A glowing band round a warehouse robot shows people that it is live. This part is the band's translucent front at one end, 600 a year. It stands on a steel plate under a cover that lies 75 mm above the plate, between corner pieces 410 mm apart. The slot has the same cross-section all round, and its long sides are 710 mm each. Measured back from the lit face, a lighting unit takes up 14 to 42 mm; it is lowered in from above once this part is in place. Its LEDs are about 30 mm behind the face. Two M3 screws, 20 mm back and 240 mm apart, hold unit and part down together. Trolleys and boots will knock it.

The same section serves ends and long sides, so an extrusion die pays: 300 robots need about 670 m a year. Opal polycarbonate spreads the light and survives knocks that would crack acrylic.

The profile is 2.5 mm thick and 74.5 mm high, which leaves 0.5 mm under the cover. Its foot runs 42 mm back, right under the lighting unit, so the unit's two screws clamp both and no fixing shows in the lit face. At the top a 12 mm lip stiffens the free edge. It stops there because the unit starts at 14 mm and has to pass it from above.

The end pieces are sawn to 409 mm, 0.5 mm short of each corner piece. Then only two 3.4 mm holes are drilled in the foot.

CAD program (build123d, mm):

```python
"""End diffuser."""

from build123d import *

SIDES = (-1, 1)
FOOT = (Align.CENTER, Align.CENTER, Align.MIN)
CLEAR = {3: 3.4, 4: 4.5, 5: 5.5, 6: 6.6, 8: 9, 10: 11}
LEAD_IN = 0.5
WIDTH = 650
CORNER_R = 120
CORNER_X = WIDTH / 2 - CORNER_R
BAND_LOW = 270
WAIST_Z = 192
WAIST_T = 3
WAIST_TOP = WAIST_Z + WAIST_T
DIFFUSER_T, DIFFUSER_FOOT, DIFFUSER_LIP = 2.5, 42, 12
DIFFUSER_H = BAND_LOW - WAIST_TOP - 0.5
LIGHT_SCREW_IN = 20
LIGHT_SCREW_AT = 120


def rod(diameter, z0, z1, mode=Mode.ADD, places=((0, 0),)):
    with Locations(*[(x, y, z0) for x, y in places]):
        Cylinder(diameter / 2, z1 - z0, align=FOOT, mode=mode)


def bore(diameter, z0, z1, places=((0, 0),)):
    rod(diameter, z0, z1, Mode.SUBTRACT, places)


def diffuser_section():
    """Its face is at x = 0."""
    t = DIFFUSER_T
    with BuildSketch(Plane.XZ) as section:
        Polygon((-DIFFUSER_FOOT, 0), (0, 0), (0, DIFFUSER_H), (-DIFFUSER_LIP, DIFFUSER_H), (-DIFFUSER_LIP, DIFFUSER_H - t), (-t, DIFFUSER_H - t), (-t, t), (-DIFFUSER_FOOT, t), align=None)
        fillet(section.vertices().filter_by_position(Axis.X, -t - 0.1, 0.1), t / 2)
    return section.sketch


def diffuser_screws(lights):
    return [(-LIGHT_SCREW_IN, y + s * LIGHT_SCREW_AT) for y in lights for s in SIDES]


half_length = CORNER_X
lights = (0,)

with BuildPart() as part:
    extrude(diffuser_section(), amount=half_length - LEAD_IN, both=True)
    bore(CLEAR[3], 0, DIFFUSER_T, diffuser_screws(lights))

result = part.part
```
